- Locks an exchangeable tool to the head of a lifting machine. One person puts it in and takes it out by hand, often in gloves.
- It passes four plates, each 15 mm thick with a 30.2 mm hole. From the first outer face they lie at 0 to 15, 16.5 to 31.5, 98.5 to 113.5 and 115 to 130 mm. The outer two belong to the tool, the inner two to the machine.
- Load between tool and machine: up to 31 kN across the pin.
- A bought linch pin of 8 mm, with a spring ring, must secure it beyond the last plate.
- The holes may be out of line by a few millimetres when the pin is offered up.
- Mud, rain, frequent changes. 40 a year.

A hand has to find the holes, so the end comes first. It tapers by 5 mm in radius over its last 15 mm and draws the plates into line as it is pushed through. The shank is 29.95 mm, which leaves 0.25 mm in the holes.

Strength is easy: 15.5 kN on each side with 16.5 mm between plate centres bends the shank to about 97 MPa. I still choose tempered 42CrMo4, because a pin that is pushed through steel plates every week must not burr.

The head is 40 mm in diameter and stops on the first plate. It is 58 mm long and has a 10 mm cross hole, reamed for a pressed-in handle, 48 mm from the plate, so gloved fingers fit behind the handle. The linch pin's hole is 8.5 mm, centred at 134.5 mm, which leaves 0.5 mm between linch pin and last plate.

The pin is turned from bar, cross drilled in a jig and zinc plated.

The part in CadQuery (millimetres):

```python
"""Lock pin. z = 0 under the head, which has a cross handle; a linch pin goes through behind the tapered nose."""

import cadquery as cq

PLAY = 0.05
LOCK_PIN = 30
EAR_X = 50
EAR_T = 15
LOCK_HEAD, LOCK_HANDLE, LOCK_NOSE, LINCH_D = (40, 58), (10, 90), 15, 8

LOCK_GRIP = 2 * (EAR_X + EAR_T) + 0.5
LINCH_AT = LOCK_GRIP + LINCH_D / 2
HANDLE_AT = 10 - LOCK_HEAD[1]


def lock_pin_blank():
    r, head, tip = (LOCK_PIN - PLAY) / 2, LOCK_HEAD[0] / 2, LINCH_AT + LINCH_D + LOCK_NOSE
    return (
        cq.Workplane("XZ")
        .polyline([
            (0, -LOCK_HEAD[1]), (head - 1, -LOCK_HEAD[1]), (head, 1 - LOCK_HEAD[1]), (head, 0),
            (r, 0), (r, tip - LOCK_NOSE), (r - 4, tip - 1), (r - 5, tip), (0, tip),
        ])
        .close()
        .revolve(360, (0, 0, 0), (0, 1, 0))
    )


pin = lock_pin_blank()
for d, z in ((LOCK_HANDLE[0], HANDLE_AT), (LINCH_D + 0.5, LINCH_AT)):
    pin = pin.cut(cq.Workplane("XZ").center(0, z).circle(d / 2).extrude(LOCK_HEAD[0] / 2, both=True))

result = pin
```
